- Chassis plate of a small indoor robot car; it carries all the units. 200 a year, in small lots, at low cost.
- Datum: floor below the car's centre, x forward, y left, z up (mm).
- Four gearmotors hang below, shafts at x = ±75, z = 33, bodies centred on y = ±87.5. Each has a flat top 19 wide at z = 44.2, rounded down at its outer end with a radius of 5. Along x, each body runs from 11.2 beyond its shaft to 36.8 toward the car's middle; the last 11 is a round cradle of radius 11.25 about the motor's axis. Shafts must stay parallel.
- A metal sensor, 66 x 60 at (98, -10), needs its mounting face at z = 43.2. Its front edge may overhang.
- On top: battery 34 x 62 at (-3, -3.5), controller 60 x 79 at (57, 0), driver 39 x 36 at (-86.5, 2), upright sensor at x = 114.
- Tyres' inner faces: y = ±102.
- Whole car 0.8 kg. Dry rooms.

The motors' flats lie 1 mm above the sensor's mounting face, so the plate gets four pockets 1 mm deep. Each is 19.2 mm wide, which leaves 0.1 mm on each side of the body and holds each shaft within about 0.4 degrees of square. The round cradle butts against the pocket's inner end and sets the wheelbase.

The pocket corners have a 4 mm radius for the router's cutter. That leaves 11.2 mm of straight end, and the cradle is only 9.5 mm wide at that depth. A 0.4 mm chamfer leads the motor in.

MDF is cheap, glues well and needs no tooling. It is routed underside up, so pockets and edges come from one holding. At 200 mm wide the plate clears each tyre by 2 mm; at 250 mm long it ends 11 mm ahead of the upright sensor's foot. Taking all 8 N at mid-wheelbase and only 3 mm of thickness, bending is about 1 MPa, so 4 mm is ample.

CAD program (CadQuery, mm):

```python
"""Deck; the origin is the middle of its underside, 43.2 above the floor."""

import cadquery as cq

DECK_L, DECK_W, DECK_T = 250, 200, 4
WHEELBASE, TRACK = 150, 230
SEAT_L, SEAT_DEPTH, SEAT_CORNER, SEAT_GAP, SEAT_CHAMFER = 50, 1, 4, 0.1, 0.4  # a pocket under the deck places and aligns each gearmotor
BOSS_END = -17
BOX_W = 19
CRADLE_X = -36.8
WHEEL_OUT = BOX_W / 2 + 1 - BOSS_END
SEAT_W, SEATS_APART = BOX_W + 2 * SEAT_GAP, (WHEELBASE + 2 * CRADLE_X + SEAT_L, TRACK - 2 * WHEEL_OUT)

# each gearmotor's cradle butts against the inner end of its pocket
seats = (
    cq.Workplane("XY")
    .rarray(*SEATS_APART, 2, 2)
    .rect(SEAT_L, SEAT_W)
    .extrude(SEAT_DEPTH)
    .edges("|Z")
    .fillet(SEAT_CORNER)
)

deck = (
    cq.Workplane("XY")
    .rect(DECK_L, DECK_W)
    .extrude(DECK_T)
    .cut(seats)
    .faces("<Z")
    .edges(cq.selectors.BoxSelector((-DECK_L / 2 + 1, -DECK_W / 2 + 1, -0.1), (DECK_L / 2 - 1, DECK_W / 2 - 1, 0.1)))
    .chamfer(SEAT_CHAMFER)
)

result = deck
```
